- A dark trim panel in a robot's white chest: a V whose legs run from the waist up to both shoulders, flush with the skin.
- Datum: floor, robot's middle; y negative forward.
- Recess in the front shell: 3.3 mm deep.
- Its inner edge, from the front (x, height): (0, 471), (±56, 490), (±101, 580), (±130, 705), (±153, 845).
- Its outer edge, from the side (y, height): (−128, 387), (−64, 440), (−30, 486), (−18, 600), (−24, 800), (8, 852). Its legs end at height 867, and at the front shell's seam with the back shell, y −0.15.
- Gap at the edges: 0.3 mm.
- The recess has pockets, 7.6 mm wide at the floor, with 3.3 mm holes reached from inside: (0, 424), (±68, 448), (±96, 550). Pocket floors at y −104, −83, −60.
- Visitors' fingers pick at the edges; no other load.
- 1,000 a year.

Nothing may show on the face, so the fixings must come from behind, and the panel has to follow a double-curved skin. That calls for a moulding, and I use ABS like any painted-look trim: 3 mm thick, which leaves 0.3 mm behind it in the recess.

Five bosses of 6.5 mm stand on its back and drop into the pockets. They are cored 2.3 mm for thread-forming screws, with 0.5 degrees of draft. All of them lie straight fore and aft, so the panel pulls from the mould in one direction although its surface turns round the body.

There are no pockets above 550 mm, so the long legs have no screws there. Thin double-sided tape must fill the 0.3 mm gap behind them, up to the shoulder: over 300 mm of each leg, only 3 mm thick, would otherwise lift under picking fingers. The lowest edge is cut flat at 388.8 mm, so that the gate's remnant stays clear of the recess. A land runs along the inner edge.

The part in CadQuery (millimetres):

```python
"""V band."""

import math
import cadquery as cq

FRONT = -1
FAR = 600  # longer than anything that a cut has to pass
TORSO_ROWS = [(50, 229, 229, 229, 2.4), (130, 223, 223, 223, 2.4), (197, 210, 210, 210, 2.4), (251, 192, 192, 190, 2.3), (303, 167, 168, 164, 2.3),
              (355, 140, 141, 136, 2.25), (408, 123, 122, 117, 2.2), (470, 117, 116, 109, 2.2), (540, 120, 116, 107, 2.2), (640, 130, 116, 107, 2.2),
              (730, 144, 112, 106, 2.3), (800, 156, 105, 102, 2.4), (840, 160, 98, 96, 2.4), (870, 155, 88, 88, 2.4), (895, 141, 75, 77, 2.4),
              (912, 116, 62, 66, 2.3), (923, 82, 51, 55, 2.2), (933, 42, 42, 42, 2)]
SKIN_LEAN = 0.015  # draft of each half at its parting
WALL = 3  # body shells and their black panels
GAP = 0.3  # round the panel, and between front and back shell
DRAFT = 0.5  # bosses and their cores
SHIELD_EDGE = [(0, 471), (20, 473), (37, 478), (56, 490), (73, 510), (88, 540), (101, 580), (112, 620), (121, 660), (130, 705), (140, 760), (149, 810), (153, 845), (153, 890)]
BAND_REAR = [(-165, 366), (-128, 387), (-104, 405), (-86, 420), (-64, 440), (-46, 460), (-30, 486), (-21, 525), (-18, 600), (-18, 700), (-20, 765), (-24, 800), (-26, 825), (-18, 844), (8, 852)]
BAND_FORE = [(-170, 470), (-104, 515), (-77, 560), (-59, 620), (-46, 700), (-42, 760), (-39, 810), (-35, 834), (-26, 853), (-12, 863), (8, 866)]
BAND_TOP, BAND_TIP = 867, 388.8
BAND_BOSSES = [(0, -104, 424), (68, -83, 448), (-68, -83, 448), (96, -60, 550), (-96, -60, 550)]
BOSS = 6.5
PILOT = 2.3


def running(steps):
    """The distance from the start to each end of the steps."""
    run = [0]
    for step in steps:
        run.append(run[-1] + step)
    return run


def step_at(run, s):
    """The number of the step in which the distance s lies."""
    return min(sum(r <= s for r in run), len(run) - 1) - 1


def even(rows, count):
    """Rows at even steps, on curves that pass through the given rows and never overshoot them."""
    steps = [math.hypot(b[0] - a[0], max(abs(v - u) for u, v in zip(a[1:], b[1:]))) for a, b in zip(rows, rows[1:])]
    rates = [[(v - u) / h for u, v in zip(a, b)] for a, b, h in zip(rows, rows[1:], steps)]
    slopes = [rates[0], *([2 * p * q / (p + q) if p * q > 0 else 0 for p, q in zip(a, b)] for a, b in zip(rates, rates[1:])), rates[-1]]
    run, out = running(steps), []
    for i in range(count):
        s = run[-1] * i / (count - 1)
        k = step_at(run, s)
        t, h = (s - run[k]) / steps[k], steps[k]
        out.append([(1 + 2 * t) * (1 - t) ** 2 * a + t * (1 - t) ** 2 * h * p + t * t * (3 - 2 * t) * b + t * t * (t - 1) * h * q
                    for a, b, p, q in zip(rows[k], rows[k + 1], slopes[k], slopes[k + 1])])
    return out


def arch(half, high, p, q, spans, lean=0.0):
    """Evenly spaced points (across, up) on half of a superellipse; p and q say how full it is, and lean is its draft."""
    turns = [k * math.pi / 400 for k in range(401)]
    rise = [math.sin(t) ** (2 / q) if 0 < k < 400 else 0 for k, t in enumerate(turns)]
    fine = [cq.Vector((half - lean * high * r) * math.copysign(abs(math.cos(t)) ** (2 / p), math.cos(t)), high * r) for t, r in zip(turns, rise)]
    run = running((b - a).Length for a, b in zip(fine, fine[1:]))
    out = []
    for k in range(spans + 1):
        s = run[-1] * k / spans
        i = step_at(run, s)
        point = fine[i] + (fine[i + 1] - fine[i]) * ((s - run[i]) / (run[i + 1] - run[i]))
        out.append((point.x, point.y))
    return out


def sunk(grid, depth):
    """A grid of sections moved inward by depth, square to the surface; the first and the last section stay flat."""
    out, count = [], len(grid[0])
    for i, row in enumerate(grid):
        before, after = grid[max(i - 1, 0)], grid[min(i + 1, len(grid) - 1)]
        middle, moved = sum(row, cq.Vector()) * (1 / count), []
        for j in range(count):
            across = row[min(j + 1, count - 1)] - row[max(j - 1, 0)]
            moved.append(across.cross(after[j] - before[j]).normalized())
        way = math.copysign(depth, sum(n.dot(middle - p) for n, p in zip(moved, row)))
        moved = [p + n * way for p, n in zip(row, moved)]
        if i in (0, len(grid) - 1):
            level = sum(p.z for p in moved) / count
            moved = [cq.Vector(p.x, p.y, level) for p in moved]
        out.append(moved)
    return out


def half_body(grid, depth, pull):
    """Half a body through arched sections, depth under its skin. The deeper it lies, the further it reaches past the parting."""
    wires = []
    for row in sunk(grid, depth):
        row[0], row[-1] = [p - pull * (p.dot(pull) - grid[0][0].dot(pull) + depth / 4) for p in (row[0], row[-1])]
        ways = [(b - a) * 0.25 + pull * ((b - a).dot(pull) * 0.75) for a, b in (row[:2], row[-2:])]
        curve = cq.Edge.makeSpline(row, tangents=ways, parameters=list(range(len(row))), scale=False)
        wires.append(cq.Wire.assembleEdges([curve, cq.Edge.makeLine(row[-1], row[0])]))
    return cq.Workplane(obj=cq.Solid.makeLoft(wires))


def torso_grid(side):
    return [[cq.Vector(x, side * y, z) for x, y in arch(half, front if side == FRONT else back, n, n, 16, SKIN_LEAN)] for z, half, front, back, n in even(TORSO_ROWS, 44)]


def torso(side, depth=0):
    """The front or the back half of skirt and torso."""
    return half_body(torso_grid(side), depth, cq.Vector(0, side, 0))


def tan(degrees):
    return math.tan(math.radians(degrees))


def slab(x=(-FAR, FAR), y=(-FAR, FAR), z=(-FAR, 2 * FAR)):
    return cq.Workplane("XY", origin=(x[0], y[0], z[0])).box(x[1] - x[0], y[1] - y[0], z[1] - z[0], centered=False)


def peg(at, way, d, long, draft):
    """A round pin that is d across where it starts, and widens by its draft."""
    return cq.Workplane(obj=cq.Solid.makeCone(d / 2, d / 2 + long * tan(draft), long, cq.Vector(*at), way))


def add_bosses(body, spots, way, d, within, pilot=PILOT, long=45):
    """Screw bosses that run from their free ends into the wall, cored right down to it."""
    for at in spots:
        boss = peg(at, way, d, long, DRAFT).cut(peg(at, way, pilot, long, -DRAFT))
        body = body.union(boss.intersect(within))
    return body


def shifted(points, by):
    """The points of a curve, moved to the right of its way."""
    points = [cq.Vector(*p) for p in points]
    ways = [(points[min(k + 1, len(points) - 1)] - points[max(k - 1, 0)]).normalized() for k in range(len(points))]
    return [p + cq.Vector(way.y, -way.x) * by for p, way in zip(points, ways)]


def inside_edge(edge, grow):
    """All that lies within a U-shaped panel edge, from front to back."""
    points = shifted([(-x, z) for x, z in edge[:0:-1]] + edge, grow)
    return cq.Workplane("XZ").workplane(offset=-FAR / 3).spline(points).close().extrude(2 * FAR / 3)


def ahead_of(edge, grow, top):
    """All that lies in front of and above an edge along the torso's side."""
    points = shifted(edge, grow)
    return (
        cq.Workplane("YZ")
        .workplane(offset=-FAR / 3)
        .spline(points)
        .lineTo(points[-1].x, top)
        .lineTo(points[0].x - 1, top)
        .close()
        .extrude(2 * FAR / 3)
    )


def band_zone(grow):
    return ahead_of(BAND_REAR, grow, BAND_TOP + grow).cut(inside_edge(SHIELD_EDGE, -grow))


def panel(side, zone, bosses):
    """A black panel that lies flush in its recess and is screwed on from inside."""
    body = (
        torso(side)
        .intersect(zone)
        .cut(torso(side, WALL))
        .cut(slab(y=sorted((side * GAP / 2, -side * FAR))))
    )
    return add_bosses(body, bosses, cq.Vector(0, side, 0), BOSS, torso(side, WALL / 2))


band = (
    panel(FRONT, band_zone(-GAP), BAND_BOSSES)
    .cut(ahead_of(BAND_FORE, 0, BAND_TOP + 10))  # leaves a land along the inner edge
    .cut(slab(z=(0, BAND_TIP)))  # land for the gate
)

result = band
```
